Under the top plate of a robot's column, a worm turns the camera head's spindle. The worm's bracket needs a mount that lets a fitter set the backlash and then lock it.

Positions are from the spindle's axis and the plate's underside.
- The plate is 8 mm aluminium and can be threaded. It reaches 80 mm toward the worm's side.
- The bracket's flat top lies 5 mm below the plate. It has two M4 threads, 20 mm apart, on a line 49 mm from the axis.
- The worm lies across that direction, 33 mm from the axis. It must move at least 1 mm toward and away from the spindle.
- Bracket, motor, motor plate and pulley hang below, within 45 mm to each side and up to 59 mm from the axis. Tools come from below.
- The drive slips at 2.8 N m on a wheel of 25 mm radius: 112 N along the worm and about 41 N pushing it away.

One for each robot, 60 a year.

Only a 5 mm gap is free, so the carrier is a flat 5 mm plate of 6061, 100 × 38 mm, laser cut and then drilled.

The bracket hangs from two M4 screws whose heads would foul the plate above. They are therefore countersunk into the carrier's top face, and the carrier slides flat on the plate.

Two slots, 5 × 6.5 mm, point toward the spindle. An M4 screw moves 1.25 mm each way in them, more than the 1 mm asked for. They lie 42 mm to each side and 67 mm from the axis, beyond the bracket and pulley, where a key reaches them from below with everything mounted.

The worm's 112 N acts 34 mm from the line of the slots and tries to twist the carrier with 3.8 N m. With the screws 84 mm apart, that is 45 N on each. With their share of the direct loads it comes to about 86 N, which the clamped joint holds by friction.

CAD program (CadQuery, mm):

```python
"""Worm carrier. Its slots set the pan worm's backlash"""

import cadquery as cq

CARRIER_T, CARRIER_SCREWS = 5, [(-42, 67), (42, 67)]
BRACKET_SCREW = (49, 10)
SIDES = (-1, 1)
CLEAR = {2: 2.4, 3: 3.4, 4: 4.5, 5: 5.5, 6: 6.6, 8: 9}


def sunk(body, size, spots=((0, 0),)):
    """Clearance holes with a countersink for ISO 10642."""
    r = 1.12 * size + 0.05
    return body.pushPoints(spots).cskHole(CLEAR[size], 2 * r, 90)


BRACKET_SCREWS = [(BRACKET_SCREW[0], s * BRACKET_SCREW[1]) for s in SIDES]
PAN_BRACKET_SCREWS = [(-z, y) for y, z in BRACKET_SCREWS]

carrier = (
    cq.Workplane("XY")
    .center(0, 57)
    .rect(100, 38)
    .extrude(-CARRIER_T)
    .edges("|Z")
    .fillet(6)
    .faces(">Z")
    .workplane(origin=(0, 0, 0))
    .pushPoints(CARRIER_SCREWS)
    .slot2D(6.5, 5, 90)
    .cutThruAll()
)
carrier = sunk(carrier, 4, PAN_BRACKET_SCREWS)

result = carrier
```
